We need a carrier for the front safety scanner, inside the bumper of a driverless truck. Heights are from the floor.

The scanner weighs 1.2 kg. Its flat back has four M5 threads, 10 deep: 36 mm either side of the centre line, at 150 and 200. Its body is 102 wide and reaches from 124 to 216. Below 124 is the window, which sweeps 270° and so looks partly backward past the carrier. Nothing may hang into that sweep.

The only steel nearby is the bumper's 4 mm top sheet, whose underside is at 256. The scanner is screwed on from behind after painting. Allow for 5 g from floor joints; the beam must stay level.

The scanner's back is flat and the support is right above it, so a flat upright plate is enough. It is laser-cut from 6 mm S235 and welded by its top edge to the sheet above.

The lower edge is at 134, which is 10 above the window, so the backward part of the sweep passes beneath it.

Four 5.5 mm holes take the M5 screws. The plate is 104 wide at the scanner, about the body's width, and flares to 160 at the top for a longer seam.

At 5 g fore and aft, the worst way, the scanner pulls with 59 N, about 97 mm below the seam. That is 5.7 N m on 160 × 6² / 6 = 960 mm³, or 6 MPa. The thickness is there to keep the beam level, not for strength.

The model, in build123d:

```python
"""Scanner cradle, drawn lying flat: x runs across from the centre line, y is the height from the floor, z the thickness."""

import math
from build123d import *

SIDES = (-1, 1)
CLEAR = {3: 3.4, 4: 4.5, 5: 5.5, 6: 6.6, 8: 9, 10: 11, 12: 13.5, 16: 17.5}
BUMPER_T = 6
BUMPER_Z = (40, 260)
BUMPER_LID_T = 4
CRADLE_HOLES = [(s * 36, z) for s in SIDES for z in (150, 200)]
CUT = Mode.SUBTRACT


def both(half, flip=0):
    """Half an outline and its mirror image; flip is the coordinate that changes sign."""
    return [*half, *[tuple(-v if k == flip else v for k, v in enumerate(c)) for c in reversed(half)]]


def outline(*corners):
    """A face through corners (u, v) or (u, v, radius)."""
    points, runs = [Vector(c[0], c[1]) for c in corners], []
    for k, c in enumerate(corners):
        p = points[k]
        a, b = (points[k - 1] - p).normalized(), (points[(k + 1) % len(points)] - p).normalized()
        if len(c) > 2 and c[2]:
            half = math.acos(a.dot(b)) / 2
            runs.append((p + a * (c[2] / math.tan(half)), p + (a + b).normalized() * (c[2] / math.sin(half) - c[2]), p + b * (c[2] / math.tan(half))))
        else:
            runs.append((p,))
    edges = []
    for run, after in zip(runs, runs[1:] + runs[:1]):
        if len(run) == 3:
            edges.append(Edge.make_three_point_arc(*run))
        if (after[0] - run[-1]).length > 1e-6:
            edges.append(Edge.make_line(run[-1], after[0]))
    face = Face(Wire(edges))
    return face if face.normal_at().Z > 0 else -face


def circles(points, d, mode=CUT):
    with Locations(*points):
        Circle(d / 2, mode=mode)


with BuildPart() as p:
    with BuildSketch():
        add(outline(*both([(52, 134, 6), (52, 215), (80, BUMPER_Z[1] - BUMPER_LID_T - 10), (80, BUMPER_Z[1] - BUMPER_LID_T)])))
        circles(CRADLE_HOLES, CLEAR[5])
    extrude(amount=BUMPER_T)

result = p.part
```
